- Turns a key's half turn into the lift of a locking bar in a filing pedestal.
- Datum: end face of the lock's tail, on its axis. The tail is 7 square and 3.5 long, with 0.5 chamfers on its edges and an M4 thread in its end. The lock's body begins 2.6 in front of the datum. Seen from the key, the lock turns clockwise to unlock, which lifts the bar; at both stops the tail's flats stand level and upright.
- The bar's head is a strip 2.7 thick that crosses above the axis, 7.5 to 10.2 behind the datum. It must rise and fall at least 13.3 and come down by its own weight.
- Behind the head, parts of the bar begin 13.7 behind the datum.
- With the bar up, its weight must not turn the lock back.
- Load: 83 N down on the lifting point, if someone tugs at a drawer while turning the key.
- Dry, hidden. 20,000 a year.

A pin under the bar's head only lifts, which leaves the bar free to fall. At 7 mm from the axis it could rise 14. I turn the square socket 10 degrees from the arm, so the pin stops just past top centre and the bar's weight holds the lock against its stop. The rise is then 2 × 7 × cos 10° = 13.8, still enough.

The pin is 4 across and 10 long. It ends 12 behind the datum, past the head and short of the rest of the bar. Its root sees 83 × 8.2 / 6.3 = 108 MPa, well inside what die-cast zinc bears, and has a 0.5 fillet.

Arm, pin, hub and square socket come out of one die-casting, which needs no joining at this volume. The socket is 2.3 deep, so the hub stays 0.3 off the lock's body. Its 2 mm floor takes the M4 screw. Draft is 2 degrees on arm, hub and socket, and 1 on the pin.

The part in CadQuery (millimetres):

```python
"""Crank. Its origin is on the lock's axis, 2 behind the end face of the tail; +Z points to the rear."""

import cadquery as cq

GAP = 0.5
M4_CLEAR = 4.5
CORE_D = 14
TAIL_W = 7
CRANK_R, ARM_W, ARM_T, CRANK_T, HUB_H, PIN_D, PIN_L, DRAFT = 7, 9, 3.2, 2, 4.3, 4, 10, 2
PAST_CENTRE = 10  # unlocked, the bar's weight holds the crank against the lock's stop

# Die-cast; its square socket is screwed on the lock's tail
arm = (
    cq.Workplane("XY")
    .center(CRANK_R / 2, 0)
    .slot2D(CRANK_R + ARM_W, ARM_W)
    .extrude(-ARM_T, taper=DRAFT)
)
hub = cq.Workplane("XY").circle(CORE_D / 2).extrude(-HUB_H, taper=DRAFT)
pin = cq.Workplane("XY").center(CRANK_R, 0).circle(PIN_D / 2).extrude(PIN_L, taper=DRAFT / 2)
socket = (
    cq.Workplane("XY", origin=(0, 0, -CRANK_T))
    .placeSketch(
        cq.Sketch().rect(TAIL_W + 0.2, TAIL_W + 0.2, angle=-PAST_CENTRE).vertices().fillet(GAP)
    )
    .extrude(-HUB_H, taper=-DRAFT)
)
screw_hole = cq.Workplane("XY").circle(M4_CLEAR / 2).extrude(-CRANK_T, taper=-2 * DRAFT)

crank = (
    arm.union(hub)
    .union(pin)
    .edges(cq.selectors.NearestToPointSelector((CRANK_R, 0, 0)))
    .fillet(GAP)
    .cut(socket)
    .faces(cq.selectors.NearestToPointSelector((0, 0, -CRANK_T)))
    .edges()
    .fillet(0.35)
    .cut(screw_hole)
)

result = crank
```
